A folding wing on a barn robot turns on an upright hinge, and its upper pin takes the most load. Starting from the top face of the stack, the pin passes:

- 0 to 25 mm: the wing's arm, 16 mm bore
- 26 to 81 mm: a knuckle of the blade, with polymer bushes of 16.02 mm bore, 50 mm long in all
- 82 to 137 mm: a knuckle of the wing, 16 mm bore
- 137 to 139 mm: a bronze thrust washer, 16.3 mm bore
- 139 to 194 mm: a second bushed knuckle of the blade

A hydraulic cylinder pulls above the hinge. At its relief pressure about 33 kN reaches the upper blade knuckle. The wing swings through 70° many times a day, in grit, slurry and ammonia. A farm mechanic must be able to draw the pin upward after freeing its lower end. 200 a year.

Even if all 33 kN crossed one shear plane, a 16 mm pin would see about 167 MPa. Heat-treated 42CrMo4 takes more than twice that. Bending asks more of it. The upper blade knuckle loads the pin through two bushes, and as the pin bends it bears on the facing edges of the arm and the wing's knuckle, each 14 mm from the middle of the nearer bush. With half the load at each end that makes 16,500 × 14 = 231,000 N mm, or about 590 MPa in the 15.88 mm steel. So the pin must be quenched and tempered to a yield strength of at least 900 MPa, which leaves a factor of 1.5. The bushes see 33,000 / (16 × 50) = 41 MPa.

Wear is the harder question, since grit gets into the bushes. The shank is turned, ground to 15.88 mm and hard chromed 0.03 mm thick, which brings it to 15.94 mm. That leaves 0.08 mm of play in the bushes and 0.06 mm in the wing's bores, so the pin goes in by hand.

A head 22 mm wide and 4 mm high rests on the arm. At the lower end a groove for a standard 16 mm circlip begins 194.8 mm below the head, 0.8 mm more than the stack, so nothing binds. Retaining compound keeps the pin from turning in the wing's knuckle. With the circlip off, a drift frees it upward. The tip is chamfered to find its way through five bores.

CAD program (CadQuery, mm):

```python
"""Upper hinge pin."""

import math
import cadquery as cq

PIN_CENTRE = 2.5
PIN_PLAY = 0.06
END_PLAY = 0.8
PIN_END = 4
CHROME_T = 0.03
HINGE_PIN_D = 16
HINGE_Z = (138, 411)
WING_Z = (45, 615)
RIB_T = 10
ARM_T = 25
ARM_Z = WING_Z[1] - RIB_T - ARM_T
CIRCLIPS = {16: (15.2, 1, 1.1), 20: (19, 1.2, 1.3), 30: (28.6, 1.5, 1.6)}  # DIN 471: groove, thickness, groove's width

d = HINGE_PIN_D
grip = ARM_Z + ARM_T - HINGE_Z[1] + END_PLAY
head_d = 22
head_h = 4
stock = -CHROME_T

groove, _, wide = CIRCLIPS[d]
r = (d - PIN_PLAY) / 2 + stock
tip = -grip - wide - PIN_END

result = (
    cq.Workplane("XZ")
    .polyline([
        (0, tip + PIN_CENTRE),
        (PIN_CENTRE / math.sqrt(3), tip),
        (r - 1 - stock, tip),
        (r, tip + 1 + stock),
        (r, -grip - wide),
        (groove / 2, -grip - wide),
        (groove / 2, -grip),
        (r, -grip),
        (r, 0),
        (head_d / 2, 0),
        (head_d / 2, head_h - 0.5),
        (head_d / 2 - 0.5, head_h),
        (0, head_h),
    ])
    .close()
    .revolve(360, (0, 0, 0), (0, 1, 0))
)
```
